- Holds a welding torch beside the last axis of a robot, parallel to it.
- Datum: the last axis and the front face of the adapter on the tool flange.
- Adapter: a round face 37 mm across, four M6 threads on a 24 mm circle at 45°, and two 4 mm pins, 14 mm above the axis and 12 mm below.
- Torch clamp: its flat foot lies 108 mm above the axis. The foot spans 116 to 152 mm ahead of the face and is 48 mm wide. It has two M6 threads, 125 and 143 mm ahead, and takes two 4 mm pins 134 mm ahead, 17 mm to one side and 15 to the other.
- Load: up to 100 N in any direction at the torch's axis, 144 mm above the last axis and 134 mm ahead.
- Must go back in the same place after a torch change. Heat and spatter.
- 300 a year.

The seat is off to one side and well forward, so the bracket is an L: an upright on the adapter and a leg under the clamp. I mill the profile from 50 mm thick 6061 plate, faced to 48 mm. A bent strip would be cheaper, but its angle would vary from piece to piece, and the torch's aim with it.

Both limbs are 14 mm thick. In the plane of the L, the 100 N acts at most √(127² + 135.5²) = 186 mm from the upper screw row, which is 18.6 N m. Counting only 26 mm of width there, that gives about 22 MPa. Pushed straight down, the leg alone bends 0.09 mm. The upright tilts under the same push and adds 0.20 mm at the torch, so it sinks 0.29 mm in all. The inner corner has a 10 mm radius.

All screw heads are sunk 7 mm. The adapter's pins enter holes reamed 0.03 mm over, so the bracket slips on by hand. The pins' uneven spacing lets it fit one way only. The leg has its own two pin holes, also uneven, for the clamp.

CAD program (build123d, mm):

```python
"""Torch bracket. X runs forward along the last axis and Z is up; the origin is on the tool flange's face, 18 mm behind the adapter's front face."""

import math
from dataclasses import dataclass
from types import SimpleNamespace as Sizes
from build123d import *

UP = (0, 0, 1)
DOWN = (0, 0, -1)
FRONT = (1, 0, 0)
REAR = (-1, 0, 0)
FAR = (0, 1, 0)
ORIGIN, CUT, SIDES = (0, 0, 0), Mode.SUBTRACT, (-1, 1)
PITCH = {3: 0.5, 4: 0.7, 5: 0.8, 6: 1, 8: 1.25, 10: 1.5, 12: 1.75, 16: 2, 20: 2.5, 25: 1.5, 32: 1.5, 40: 1.5}


@dataclass(frozen=True)
class Holes:
    """Like holes with their mouths at `at`, facing `out`. thread: tapped depth; sink: (diameter, height) of a counterbore above the mouth; cone: diameter of a countersink."""
    at: list
    out: tuple
    d: float
    depth: float
    thread: float = 0
    sink: tuple = ()
    through: bool = False
    reamed: bool = False
    cone: float = 0


def facing(at, out, x=None):
    return Plane(at, x or (FAR if abs(Vector(out).X) > 0.5 else Vector(FRONT) - Vector(out) * Vector(out).X), out)


def polar(r, angle, centre=(0, 0)):
    return centre[0] + r * math.cos(math.radians(angle)), centre[1] + r * math.sin(math.radians(angle))


def circle(d, count, first=0):
    return [polar(d / 2, first + k * 360 / count) for k in range(count)]


def grid(w, h):
    return [(i * w / 2, j * h / 2) for i in SIDES for j in SIDES]


def on(plane, spots):
    return [tuple(plane.from_local_coords((u, v, 0))) for u, v in spots]


def drilled(plane, spots, d, depth, sink=()):
    return Holes(on(plane, spots), tuple(plane.z_dir), d, depth, sink=sink, through=True)


def reamed(plane, spots, d, depth, through=False):
    return Holes(on(plane, spots), tuple(plane.z_dir), d, depth, through=through, reamed=True)


slip = 0.03  # the holes for the adapter's two pins are reamed this much over
tool_face = facing(ORIGIN, FRONT, UP)
bracket_spots = circle(24, 4, 45)
bracket = Sizes(top=18, t=14, heel=-24, knee=108, end=170, width=48, bend=12)
bracket_holes = drilled(tool_face.offset(bracket.top + 7), bracket_spots, 6.6, 7, (11, 7))
bracket_dowels = [(14, 0), (-12, 0)]  # uneven, so that the bracket fits one way only
bracket_dowel_holes = reamed(facing((bracket.top, 0, 0), REAR, UP), bracket_dowels, 4 + slip, 7)
clamp = Sizes(start=134, end=170, axis=144, gap=0.5, cap=22, bore=26, spots=grid(20, 37))
clamp_middle = (clamp.start + clamp.end) / 2
clamp_foot_spots = [(-9, 0), (9, 0)]
bracket_leg_holes = drilled(facing((clamp_middle, 0, bracket.knee - 7), DOWN), clamp_foot_spots, 6.6, 7, (11, 7))
clamp_dowels = [(0, -17), (0, 15)]
bracket_leg_dowel_holes = reamed(facing((clamp_middle, 0, bracket.knee), UP), clamp_dowels, 4, 6)


def outline(points, plane=Plane.XY, r=0):
    face = Face(Wire.make_polygon([(u, v, 0) for u, v in points]))
    face = face if face.normal_at().Z > 0 else Face(Wire.make_polygon([(u, v, 0) for u, v in points[::-1]]))
    return plane * (face.fillet_2d(r, face.vertices()) if r else face)


def drill(*groups):
    tools = []
    for h in groups:
        r = h.d / 2
        core = r - PITCH[h.d] / 2 if h.thread and not h.through else r
        profile = [(0, h.sink[1]), (h.sink[0] / 2, h.sink[1]), (h.sink[0] / 2, 0), (r, 0)] if h.sink else [(0, 0.2), (r, 0.2)]
        if h.cone:
            profile = [(0, 0.2), (h.cone / 2 + 0.2, 0.2), (r, r - h.cone / 2)]
        profile += [(r, -h.thread), (core, -h.thread)] * (core < r) + [(core, -h.depth), (0, -h.depth - (0 if h.through else 0.6 * core))]
        tool = Solid.revolve(outline(profile, Plane.XZ), 360, Axis.Z)
        tools += [facing(p, h.out) * tool for p in h.at]
    add(tools, mode=CUT)


def torch_bracket_plan():
    b = bracket
    face = outline([(b.top, b.heel), (b.top + b.t, b.heel), (b.top + b.t, b.knee - b.t), (b.end, b.knee - b.t), (b.end, b.knee), (b.top, b.knee)], Plane.XZ)
    for corner, r in (((b.top, 0, b.knee), b.bend), ((b.top + b.t, 0, b.knee - b.t), 10)):
        face = face.fillet_2d(r, [face.vertices().sort_by_distance(corner)[0]])
    return face


with BuildPart() as part:
    extrude(torch_bracket_plan(), bracket.width / 2, both=True)
    drill(bracket_holes, bracket_leg_holes, bracket_dowel_holes, bracket_leg_dowel_holes)

result = part.part
```
